The jacket joins, cools and earths a router spindle's stator, housings and barrel. Heights start at its front end.

- Stator: 60.04 mm, from 21 to 91, entering from the front. Its end turns, 54.6 mm across, reach 15.3 further. It sheds 300 W.
- Front housing: spigot 59.98 x 4 mm; six M4 screws at radius 33.5, from 30°.
- Rear housing: flange at 136, spigot 55.98 mm down to 109, coaxial within 0.02. At radius 33 come M3 screws at 68, 177 and 293°, and M4 at 20, 45, 107, 225 and 315°. The M4 at 20° holds the earth lead; the other four hold the collar behind, and earth it through their threads.
- Barrel: steel, bore 76.00 mm.
- Water: 3 L/min at 3 bar, through the rear face at radius 33, 90 and 270°.
- Seal air: in at the rear, radius 33, 240°; out at the front, radius 34.
- Motor leads: a 4 mm bundle, rising past the rear spigot at 345°, where the spigot has a notch 14 mm wide, in to radius 25.

Yearly need: 1,500.

Heat decides the material. Between stator and water lie 7 mm of wall, and 300 W over about 0.0147 m² drops 300 × 0.007 / (167 × 0.0147) = 0.9 K in aluminium 6061. Stainless steel would take about 9 K.

**Water.** Eight ring grooves, 8 mm wide and 1 mm deep, join two lengthwise headers on opposite sides. The headers are 12 mm wide and leave 2.5 mm over the stator's bore. O-ring grooves at 18 and 120 mm shut off both ends.

**Air.** A 2 mm hole is gun-drilled the full 136 mm. It keeps 3 mm under the water grooves and 2 mm over the stator.

**Fits.** The 60 mm bore grips the stator by 0.04 mm and ends in a 1 mm step that stops it. The 56 mm mouth is cut in the same holding; a groove in it passes the leads.

It is turned, milled and anodised, with fits, end faces and threads masked for the earth.

CAD program (build123d, mm):

```python
"""Jacket. Water runs down one header, round the ring channels and back up the other. Its bores centre the stator and both housings.
The motor leads rise in the groove in its mouth, and the earth is screwed to its end."""

from math import cos, radians, sin
from build123d import *

BARREL_D = 80
SHRINK = 0.04
JACKET_D = 76
JACKET_L = 136
JACKET_MOUTH = 56
COIL_ROOM_D = 58
CORE_AT = 21
CHANNEL_D, CHANNEL_W, CHANNELS = 74, 8, [24 + 12 * i for i in range(8)]
HEADER_W, HEADER_FLOOR, HEADER_LEAD = 12, 32.5, 4
JACKET_SEALS, JACKET_SEAL_ROOT, SEAL_W = (18, 120), 73.7, 2
REAR_SPIGOT = 27
NOTCH_ANGLE = 345
STATOR_D = 60
CORE_L = 70
WATER_ANGLES = (270, 90)
AIR_ANGLE = 240
LINE_D = 4
BODY_LINE_R = 33
SEAT_D = 8
SEAT_DEPTH = 1.15
AIR_D = 2
NOSE_LINE_R = 34
AIR_SEAT_D = 6
AIR_SEAT_DEPTH = 0.75
EARTH_ANGLE = 20
GROOVE_R = 25
GROOVE_W = 12
GROOVE_L = 32
SCREWS = {3: (0.5, 3.4, 6), 4: (0.7, 4.5, 7.5), 5: (0.8, 5.5, 9.5), 6: (1, 6.6, 11)}
HOUSING_TAP = 10.5
REAR_TAP = 7
COLLAR_TAP = 11.5


def polar(r, *angles):
    return [(r * cos(radians(a)), r * sin(radians(a))) for a in angles]


def circle_of(r, count, start):
    return polar(r, *[start + 360 * i / count for i in range(count)])


HOUSING_SCREWS = circle_of(33.5, 6, 30)
REAR_SCREWS = polar(BODY_LINE_R, 68, 177, 293)
COLLAR_SCREWS = polar(BODY_LINE_R, 45, 107, 225, 315)
EARTH = polar(BODY_LINE_R, EARTH_ANGLE)
LINE_ANGLES = (*WATER_ANGLES, AIR_ANGLE)
BODY_LINES = polar(BODY_LINE_R, *LINE_ANGLES)
NOSE_LINE = polar(NOSE_LINE_R, AIR_ANGLE)
LEAD_GROOVE = polar(GROOVE_R - GROOVE_W / 2, NOTCH_ANGLE) + polar(GROOVE_R, NOTCH_ANGLE)
BASE, CUT = (Align.CENTER, Align.CENTER, Align.MIN), Mode.SUBTRACT


def revolved(*corners, mode=Mode.ADD):
    """Revolves a half section of (diameter, z) corners about Z; a third number chamfers its corner."""
    with BuildSketch(Plane.XZ) as half:
        Polygon(*[(d / 2, z) for d, z, *_ in corners], align=None)
        for d, z, size in [c for c in corners if len(c) == 3]:
            chamfer(half.vertices().sort_by_distance((d / 2, z))[0], size)
    revolve(half.sketch, Axis.Z, mode=mode)


def groove(inner, outer, z, width):
    revolved((inner, z - width / 2), (outer, z - width / 2), (outer, z + width / 2), (inner, z + width / 2), mode=CUT)


def holes(places, d, z, depth):
    """Holes from the face at z; a negative depth goes down."""
    with Locations(*[(x, y, min(z, z + depth)) for x, y in places]):
        Cylinder(d / 2, abs(depth), align=BASE, mode=CUT)


def tapped(places, size, z, depth):
    """Blind threads, drilled three pitches deeper."""
    pitch = SCREWS[size][0]
    holes(places, size, z, depth)
    holes(places, size - pitch, z, depth + 3 * pitch * (1 if depth > 0 else -1))


def pocket(ends, width, z, depth):
    """A round-ended slot, down from the face at z."""
    a, b = map(Vector, ends)
    with BuildSketch(Plane((a + b) / 2 + (0, 0, z), x_dir=b - a)) as outline:
        SlotCenterToCenter((b - a).length, width)
    extrude(outline.sketch, -depth, mode=CUT)


d, first, last = JACKET_D + SHRINK, CHANNELS[0] - CHANNEL_W / 2, CHANNELS[-1] + CHANNEL_W / 2
step, mouth = CORE_AT + CORE_L, JACKET_L - REAR_SPIGOT
with BuildPart() as part:
    revolved((STATOR_D, 0, 0.3), (d, 0, 0.3), (d, JACKET_L, 0.3), (JACKET_MOUTH, JACKET_L, 0.3), (JACKET_MOUTH, mouth), (COIL_ROOM_D, mouth - 1), (COIL_ROOM_D, step), (STATOR_D, step))
    for z in CHANNELS:
        groove(CHANNEL_D, BARREL_D, z, CHANNEL_W)
    for z in JACKET_SEALS:
        groove(JACKET_SEAL_ROOT, BARREL_D, z, SEAL_W)
    for side in (Plane.XZ, Plane.XZ.rotated((0, 0, 180))):
        with BuildSketch(side.offset(HEADER_FLOOR)):
            with Locations((0, (first + last) / 2)):
                SlotOverall(last - first, HEADER_W, rotation=90)
        extrude(amount=HEADER_W, mode=CUT)
    holes(BODY_LINES[:2], LINE_D, JACKET_L, last - HEADER_LEAD - JACKET_L)
    holes(BODY_LINES[2:], AIR_D, 0, JACKET_L)
    holes(NOSE_LINE, AIR_SEAT_D, 0, AIR_SEAT_DEPTH)
    holes(BODY_LINES, SEAT_D, JACKET_L, -SEAT_DEPTH)
    tapped(HOUSING_SCREWS, 4, 0, HOUSING_TAP)
    tapped(COLLAR_SCREWS + EARTH, 4, JACKET_L, -COLLAR_TAP)
    tapped(REAR_SCREWS, 3, JACKET_L, -REAR_TAP)
    pocket(LEAD_GROOVE, GROOVE_W, JACKET_L, GROOVE_L)

result = part.part
```
